- An encoder rides on the rear end of a motor shaft. This part ties its body to the motor's end shield.
- It must stop the body from turning, yet follow 0.05 mm of shaft run-out with no more than 5 N on the encoder, and about 0.25 mm of heat growth along the shaft.
- Shield: four M3 threads in pads at (±40, ±7) mm from the shaft axis. The pads' faces are the datum. The shield's wall lies 9 mm in front of them.
- Encoder: 58 mm across, with four M3 threads at (±7, ±23) mm. Its mounting face is 0.3 mm behind the datum. Its screws go in from the front, before it is fitted.
- The shaft between them is 30 mm thick.
- Up to 110 °C and 2,000 rpm; 3,000 a year.

One flat plate would be stiff across the shaft, so the part is a frame with four bent legs. Two stand on the shield's pads and bend in x. Two carry the encoder and bend in y. The thin frame itself gives along the shaft, while the wide legs resist turning.

Hard 301 strip, 0.3 mm thick, is laser-cut and bent with an inside radius of 1.2 mm, four times its thickness. All feet lie in one plane, which fills the 0.3 mm between pads and encoder. The legs are 8 mm high, so the frame clears the shield's wall by 1 mm.

I estimate 55 to 70 N/mm across the shaft, so 0.05 mm costs at most 3.5 N. Along it, 4 N/mm makes 1 N of the heat growth. Both are to be tested.

Legs 24 mm wide take two screws each. The 52 mm window clears the shaft and lets the encoder's screw heads through.

The part in OpenSCAD (millimetres):

```openscad
// Encoder flexure. Stator coupling: two legs stand on the shield and give in x, two carry the encoder and give in y, and the frame gives along the axis.
// 55 to 70 N/mm across the shaft, 4 N/mm along it and 440 N m/rad about it.
// z = 0 is the frame's front face, 8 mm in front of the pads' faces, and z points to the rear.

$fn = 96;
eps = 0.01;

CLEARANCE = 3.4; // M3
PAD_PITCH = [80, 14];
FLEXURE_T = 0.3;
FLEXURE_BEND_R = 1.2;
FLEXURE_SPAN = [68, 62];
FLEXURE_WINDOW = 52;
FLEXURE_CORNERS = [10, 19];
FLEXURE_H = 8;
FLEXURE_LEG_W = 24;
FLEXURE_TOE = 4.5;
ENCODER_PITCH = [14, 46];

FLEXURE_FRAME = [for (span = FLEXURE_SPAN) span - 2 * (FLEXURE_BEND_R + FLEXURE_T)];

function unit(v) = v / norm(v);

// The arc that rounds the square corner p, between its neighbours a and b.
function corner_arc(a, p, b, r) =
    let (u = unit(a - p), v = unit(b - p), centre = p + r * (u + v), steps = $fn / 4)
    [for (i = [0:steps]) centre - r * (v * cos(90 * i / steps) + u * sin(90 * i / steps))];

function xy(p) = [p[0], p[1]];

// A face from [x, y] or [x, y, corner radius], with square corners.
module rounded_outline(points) {
    n = len(points);
    polygon([
        for (i = [0:n - 1])
            let (p = points[i])
            each len(p) == 3
                ? corner_arc(xy(points[(i + n - 1) % n]), xy(p), xy(points[(i + 1) % n]), p[2])
                : [p]
    ]);
}

module rounded_rectangle(size, r) {
    offset(r = r) square([size[0] - 2 * r, size[1] - 2 * r], center = true);
}

module flexure_frame() {
    difference() {
        rounded_rectangle(FLEXURE_FRAME, FLEXURE_CORNERS[0]);
        rounded_rectangle([FLEXURE_WINDOW, FLEXURE_WINDOW], FLEXURE_CORNERS[1]);
    }
}

// The section of a leg that rises from the frame's edge, and whose foot turns out or in to its screws.
module flexure_leg(span, pitch) {
    t = FLEXURE_T;
    inner = FLEXURE_BEND_R;
    outer = FLEXURE_BEND_R + FLEXURE_T;
    root = FLEXURE_WINDOW / 2 + 1;
    x = span / 2;
    out = pitch > span;
    toe = pitch / 2 + (out ? FLEXURE_TOE : -FLEXURE_TOE);
    low = FLEXURE_H;
    high = FLEXURE_H + t;
    foot = out
        ? [[x, low, inner], [toe, low], [toe, high], [x - t, high, outer]]
        : [[x, high, outer], [toe, high], [toe, low], [x - t, low, inner]];
    rounded_outline(concat([[root, 0], [x, 0, outer]], foot, [[x - t, t, inner], [root, t]]));
}

module legs(start, span, pitch) {
    for (angle = [start, start + 180])
        rotate([0, 0, angle])
            rotate([90, 0, 0])
                linear_extrude(FLEXURE_LEG_W, center = true)
                    flexure_leg(span, pitch);
}

difference() {
    union() {
        linear_extrude(FLEXURE_T) flexure_frame();
        legs(0, FLEXURE_SPAN[0], PAD_PITCH[0]);
        legs(90, FLEXURE_SPAN[1], ENCODER_PITCH[1]);
    }
    for (pitch = [PAD_PITCH, ENCODER_PITCH], sx = [1, -1], sy = [1, -1])
        translate([sx * pitch[0] / 2, sy * pitch[1] / 2, FLEXURE_H - eps])
            cylinder(d = CLEARANCE, h = FLEXURE_T + 2 * eps);
}
```
